Under the robot's base plate hangs a block that holds the pivot pin of a wheel arm. Measure from the centre of its foot on the plate.

The plate has M6 threads 13 mm ahead and behind, 10 mm deep, and 5 mm dowels 24 mm ahead and behind, which stick out 8 mm. The dowels' pitch scatters a little. The pin is 12 mm thick, lies crosswise 15 mm below the plate, and must not turn. The arm's face is 11.2 mm inboard, with a 1 mm bush flange on it. The floor is 70 mm below the plate, and sills pass under.

The arm twists the block about the fore-and-aft axis with 11 N m. A side knock on the tyre, 100 N at 135 mm behind, twists it about the vertical. We need 200 a year, two per robot.

A plain block of 6061-T6, sawn from flat bar, is enough: 20 × 60 × 27 mm. The 20 mm width leaves 0.2 mm beside the bush flange. The 27 mm height leaves 6 mm under the pin's bore and 43 mm above the floor.

The 11 N m pries over a 10 mm half-width, so each M6 sees about 550 N, well within its preload. The screws' heads are sunk 6 mm, out of the way of sills.

The side knock gives 13.5 N m, or 280 N on each dowel at 48 mm spacing. Its own 100 N adds 50 N at the rear dowel and takes 50 N off the front one, so they bear 330 N and 230 N. One dowel fits a reamed hole and places the block. The other sits in a slot 6 mm long and 5.04 wide, which squares the block but takes up the scatter in pitch.

The pin's bore is reamed from the finished foot, so its height is true. An M5 set screw from below locks the pin.

The model, in CadQuery:

```python
"""Pivot block. It hangs under the base by its foot, z = 0, and is drawn upside down: z runs down toward the floor."""

import cadquery as cq

CLEAR = {3: 3.4, 4: 4.5, 5: 5.5, 6: 6.6, 8: 9}
BASE_Z = 70
PIVOT_Z = 55
PIVOT_D = 12
CHOCK_W, CHOCK_L, CHOCK_H, CHOCK_SCREWS, CHOCK_SINK_D, CHOCK_SINK = 20, 60, 27, 26, 11, 6
DOWEL_D = 5
CHOCK_DOWELS = 48
DOWEL_SLOT_L, DOWEL_SLOT_W, DOWEL_SLOT_H = 6, 5.04, 9  # one dowel places a pivot block; the other, in a slot, only squares it

pivot = (
    cq.Workplane("YZ")
    .center(0, BASE_Z - PIVOT_Z)
    .circle(PIVOT_D / 2)  # H7
    .extrude(CHOCK_W / 2, both=True)
)
dowel_slot = (
    cq.Workplane("XY")
    .center(0, -CHOCK_DOWELS / 2)
    .slot2D(DOWEL_SLOT_L, DOWEL_SLOT_W, 90)
    .extrude(DOWEL_SLOT_H)
)

block = (
    cq.Workplane("XY")
    .box(CHOCK_W, CHOCK_L, CHOCK_H, centered=(True, True, False))
    .cut(pivot)
    .edges("%CIRCLE")
    .chamfer(0.5)
    .faces(">Z")
    .workplane(origin=(0, 0, 0))
    .pushPoints([(0, CHOCK_DOWELS / 2)])
    .hole(DOWEL_D)  # H7
    .cut(dowel_slot)
    .faces(">Z")
    .workplane(origin=(0, 0, 0))
    .pushPoints([(0, 0)])
    .hole(5, CHOCK_H - BASE_Z + PIVOT_Z)
    .pushPoints([(0, -CHOCK_SCREWS / 2), (0, CHOCK_SCREWS / 2)])
    .cboreHole(CLEAR[6], CHOCK_SINK_D, CHOCK_SINK)
)

result = block
```
